Rear hub of an air-driven gut crawler, 60 a year; wet, touches tissue. Datum: actuator's end face, x rearward; angles from +y to +z; mm.

- **Actuator:** bore 6; four chambers on the diagonals, radii 3.7–5.4, corners R0.5, webs 1; 60 kPa. Enter 3 at most. Its bore must breathe rearward.
- **Balloon, 40 kPa:** end bores 10.8 at x 2–4 and 14–16.
- **Film sleeve:** bore 12.6, held from x 0.
- **Tail cap:** socket 10.6 x 3 from x 16, flat 4.8 below axis.
- **Sliding 2.6 tube:** carries a collar, 3.9 across, with a 2.2 wide lug reaching 2.9 at 180°. Its front face travels from x 18.5 to a stop at 5.5, taking 5 N. A 0.3 cord lies beside the tube at 180°.
- **1 mm air lines:** one per chamber, radius 3.8 at the rear; the balloon's at -16°, radius 3.3.
- **Through lines, 1 mm:** 16°, 90°, 270°, radius 3.3.
- **0.5 pull cord:** 180°, radius 4.2.

Eight lines, a cord, a vent and a sliding collar share one small body, so I print it in biocompatible resin, standing on its axis to let the bores drain.

The front spigot is 6.1 mm, and four bungs stand 0.1 mm oversize all round. They plug and clock the chambers, and squeeze the 0.7 mm wall between bore and chamber to 0.55 mm.

A 12.4 mm flange carries the sleeve. The balloon's seats are 11 mm, each with an 11.4 mm bead on its inner side against slipping. A flute under the balloon lets air in even when it lies flat.

The collar runs in a keyhole bore with 0.3 mm of play and stops on a shoulder at x 5.5. At 5 N on roughly 5.5 mm² that is about 1 MPa.

The air lines that end here sit in 1.2 mm sockets, against shoulders with 0.7 mm ducts beyond. Ramps lead the through lines into the central bore. The pull cord's hole is 0.7 mm, so its knot can't pass. A 0.7 mm vent stays open. The keyed 10.4 mm boss takes the cap.

CAD program (build123d, mm):

```python
"""Tail hub. Its bore is the dry telescope in which the stop collar runs; nothing is glued in it. Every line is glued at the rear face, beside its open end."""

import functools
import math
from build123d import *

BODY_D = 12.7  # midway between crest and groove
BORE_D = 6
CHAMBERS = 4  # on the diagonals, so that two drive each way of yaw and pitch
CHAMBER_IN_R, CHAMBER_OUT_R, CHAMBER_CORNER_R, WEB = 3.7, 5.4, 0.5, 1
SLEEVE_D = 12.7
SEAL_STRETCH = 0.1
GLUE_GAP, RUNNING_GAP, WIDE_GAP = 0.2, 0.2, 0.3  # on a diameter
LEAD_IN = 0.3
BARB = 0.4
HUB_LENGTH, HUB_BORE, BULKHEAD_X = 16, 4.9, 4
SPIGOT_D, SPIGOT_LENGTH = BORE_D + SEAL_STRETCH, 3
FLANGE_D, FLANGE_LENGTH = SLEEVE_D - WIDE_GAP, 2  # leaves 0.2 inside the sleeve's film and lap
SEAT_D, CUFF_LENGTH, WAIST_D = 11, 2, 10.8
BALLOON_SHOULDER = 0.6
FEED_X, FEED_SEAT, FLUTE_LENGTH, FLUTE_WIDTH, FLUTE_DEPTH = 8, 1, 6, 1.2, 0.4
KEY_HEIGHT = 0.5
LINE_D, LINE_BORE = 1, 0.7  # polyurethane tube
CORD_D = 0.5
CORD_NOTCH = 0.4
SOCKET_D, DUCT_D = LINE_D + GLUE_GAP, LINE_BORE
CORD_ANGLE, VENT_ANGLE, LEAD_ANGLE, HEAD_FEED_ANGLE, TAIL_FEED_ANGLE, SPRAY_ANGLE = 0, 67.5, 90, 164, 196, 270
THROUGH_LINES = (LEAD_ANGLE, SPRAY_ANGLE)
HEAD_CORD_R = 1.5
HUB_LINES_R = 3.3
CHAMBER_LINES_R = 3.8
OUTER_HOLES_R = 4.2
LINE_SEAT_X, RAMP_X = 0.5, 3
CHANNEL_D = 2.6
STOP_X = 5.5  # the shoulder that ends the stroke
STOP_D = 3.9
LUG_D = 2.2
LUG_R = 1.8
BOSS_D, BOSS_X = 10.4, 19
PORT_R = (CHAMBER_IN_R + CHAMBER_OUT_R) / 2
CHAMBER_ANGLES = [(k + 0.5) * 360 / CHAMBERS for k in range(CHAMBERS)]


def polar(r, angle):
    return r * math.cos(math.radians(angle)), r * math.sin(math.radians(angle))


def from_behind(angle):
    """The tail's pieces face backward, which mirrors the angles of its lines."""
    return 180 - angle


def outline(*points):
    """Half of a round piece's section, as (x, diameter)."""
    with BuildSketch() as section:
        with BuildLine():
            Polyline([(x, d / 2) for x, d in points], close=True)
        make_face()
    return section.sketch


def chamber_section(over=0):
    with BuildSketch() as section:
        Circle(CHAMBER_OUT_R + over)
        Circle(CHAMBER_IN_R - over, mode=Mode.SUBTRACT)
        for angle in (0, 90):
            Rectangle(BODY_D, WEB - 2 * over, rotation=angle, mode=Mode.SUBTRACT)
        fillet(section.vertices(), CHAMBER_CORNER_R + over)
    return section.sketch


@functools.cache
def spool():
    """What both hubs share: a flange, two cuff seats with a bead behind each, a spigot for the actuator's bore, and four bungs that clock it and shut its chambers."""
    guide, ramp = CHANNEL_D + RUNNING_GAP, (SEAT_D + BARB - WAIST_D) / 2
    seat = [(0, SEAT_D), (CUFF_LENGTH, SEAT_D), (CUFF_LENGTH + BALLOON_SHOULDER, SEAT_D + BARB), (CUFF_LENGTH + BALLOON_SHOULDER + ramp, WAIST_D)]
    with BuildPart() as hub:
        with BuildSketch(Plane.YZ):
            add(chamber_section(SEAL_STRETCH))
        extrude(amount=-SPIGOT_LENGTH)
        chamfer(hub.edges().group_by(Axis.X)[0], LEAD_IN)
        revolve(outline((BULKHEAD_X + LEAD_IN, guide), (BULKHEAD_X, guide + LEAD_IN), (BULKHEAD_X, HUB_BORE), (-SPIGOT_LENGTH, HUB_BORE),
                        (-SPIGOT_LENGTH, SPIGOT_D - LEAD_IN), (2 * LEAD_IN - SPIGOT_LENGTH, SPIGOT_D), (0, SPIGOT_D),
                        (0, FLANGE_D), (FLANGE_LENGTH - LEAD_IN, FLANGE_D), (FLANGE_LENGTH, FLANGE_D - 2 * LEAD_IN), *[(FLANGE_LENGTH + x, d) for x, d in seat],
                        *[(HUB_LENGTH - x, d) for x, d in reversed(seat)], (HUB_LENGTH, guide)), Axis.X)
    return hub.part


def line_way(angle, end, r=HUB_LINES_R, hole=SOCKET_D, room=SOCKET_D + GLUE_GAP):
    """A ramp that leads a line out of the bore, and the hole in which it is glued."""
    top = 2 * r + hole + GLUE_GAP
    with BuildPart() as way:
        with BuildSketch(Plane(Rot(angle, 0, 0))):
            add(outline((0, 0), (0, HUB_BORE - LEAD_IN), (RAMP_X, top), (BULKHEAD_X, top), (BULKHEAD_X, 0)))
        extrude(amount=room / 2, both=True)
        with BuildSketch(Plane.YZ.offset(BULKHEAD_X)):
            with Locations(polar(r, angle)):
                Circle(hole / 2)
        extrude(amount=end - BULKHEAD_X)
    return way.part


def cord_notch(angle):
    """The head cord's way beside the tool channel, too narrow for its knots."""
    with BuildSketch() as notch:
        SlotCenterPoint(polar(HEAD_CORD_R / 2, angle), polar(HEAD_CORD_R, angle), CORD_NOTCH)
    return notch.sketch


def keyhole(gap=0):
    """The outline of the stop collar with its lug, and of the bore in which it runs."""
    with BuildSketch() as section:
        Circle((STOP_D + gap) / 2)
        SlotCenterPoint(polar(LUG_R / 2, from_behind(CORD_ANGLE)), polar(LUG_R, from_behind(CORD_ANGLE)), LUG_D + gap)
    return section.sketch


def keyed_round(d, flat):
    """A circle with a flat underneath, which clocks a cap to the chambers."""
    with BuildSketch() as section:
        Circle(d / 2)
        with Locations((0, flat - d / 2)):
            Rectangle(d, d, align=(Align.CENTER, Align.MAX), mode=Mode.SUBTRACT)
    return section.sketch


def balloon_feed(angle):
    """From the shoulder on which a balloon's line stops, outward into a flute that the vented balloon can't shut."""
    with BuildPart() as feed:
        with BuildSketch(Plane.YZ.offset(FEED_X)):
            with Locations(polar(HUB_LINES_R, angle)):
                Circle(DUCT_D / 2)
        extrude(amount=FEED_SEAT, both=True)
        floor = Plane((FEED_X, *polar(WAIST_D / 2 - FLUTE_DEPTH, angle)), x_dir=(1, 0, 0), z_dir=(0, *polar(1, angle)))
        with BuildSketch(floor):
            Circle(LINE_D / 2)
        extrude(amount=HUB_LINES_R + FLUTE_DEPTH - WAIST_D / 2 - LINE_D / 2)
        with BuildSketch(floor.shift_origin(floor.origin + Vector(FEED_SEAT, 0, 0))):
            SlotOverall(FLUTE_LENGTH, FLUTE_WIDTH)
        extrude(amount=2 * FLUTE_DEPTH)
    return feed.part


def chamber_line(angle, x):
    """A chamber's line runs straight through the tail hub, on a slight slant."""
    return Vector(x, *polar(PORT_R + (CHAMBER_LINES_R - PORT_R) * (x + SPIGOT_LENGTH) / (BOSS_X + SPIGOT_LENGTH), angle))


with BuildPart() as hub:
    add(spool())
    with BuildSketch(Plane.YZ.offset(HUB_LENGTH)):
        add(keyed_round(BOSS_D, KEY_HEIGHT))
    extrude(amount=BOSS_X - HUB_LENGTH)
    chamfer(hub.faces().sort_by(Axis.X)[-1].edges(), LEAD_IN)
    with BuildSketch(Plane.YZ.offset(STOP_X)):
        add(keyhole(WIDE_GAP))
    extrude(amount=BOSS_X - STOP_X, mode=Mode.SUBTRACT)
    revolve(outline((BOSS_X - LEAD_IN, 0), (BOSS_X - LEAD_IN, STOP_D), (BOSS_X, STOP_D + WIDE_GAP + LEAD_IN), (BOSS_X, 0)), Axis.X, mode=Mode.SUBTRACT)
    with BuildSketch(Plane.YZ.offset(BULKHEAD_X)):
        add(cord_notch(from_behind(CORD_ANGLE)))
    extrude(amount=STOP_X - BULKHEAD_X, mode=Mode.SUBTRACT)
    # Each chamber's line stops on a shoulder, behind a short duct through its bung
    for angle in CHAMBER_ANGLES:
        seat = chamber_line(angle, LINE_SEAT_X)
        for d, end in ((SOCKET_D, BOSS_X + 1), (DUCT_D, -SPIGOT_LENGTH - 1)):
            run = chamber_line(angle, end) - seat
            with BuildSketch(Plane(seat, z_dir=run)):
                Circle(d / 2)
            extrude(amount=run.length, mode=Mode.SUBTRACT)
    for angle in (*THROUGH_LINES, HEAD_FEED_ANGLE):
        add(line_way(from_behind(angle), BOSS_X), mode=Mode.SUBTRACT)
    # The tether's cord is knotted in its ramp. The vent stays open, and lets the actuator's bore breathe through the jacket
    add(line_way(from_behind(CORD_ANGLE), BOSS_X, OUTER_HOLES_R, CORD_D + GLUE_GAP), mode=Mode.SUBTRACT)
    add(line_way(from_behind(VENT_ANGLE), BOSS_X, OUTER_HOLES_R, DUCT_D, DUCT_D + GLUE_GAP), mode=Mode.SUBTRACT)
    with BuildSketch(Plane.YZ.offset(FEED_X + FEED_SEAT)):
        with Locations(polar(HUB_LINES_R, from_behind(TAIL_FEED_ANGLE))):
            Circle(SOCKET_D / 2)
    extrude(amount=BOSS_X - FEED_X - FEED_SEAT, mode=Mode.SUBTRACT)
    add(balloon_feed(from_behind(TAIL_FEED_ANGLE)), mode=Mode.SUBTRACT)

result = hub.part
```
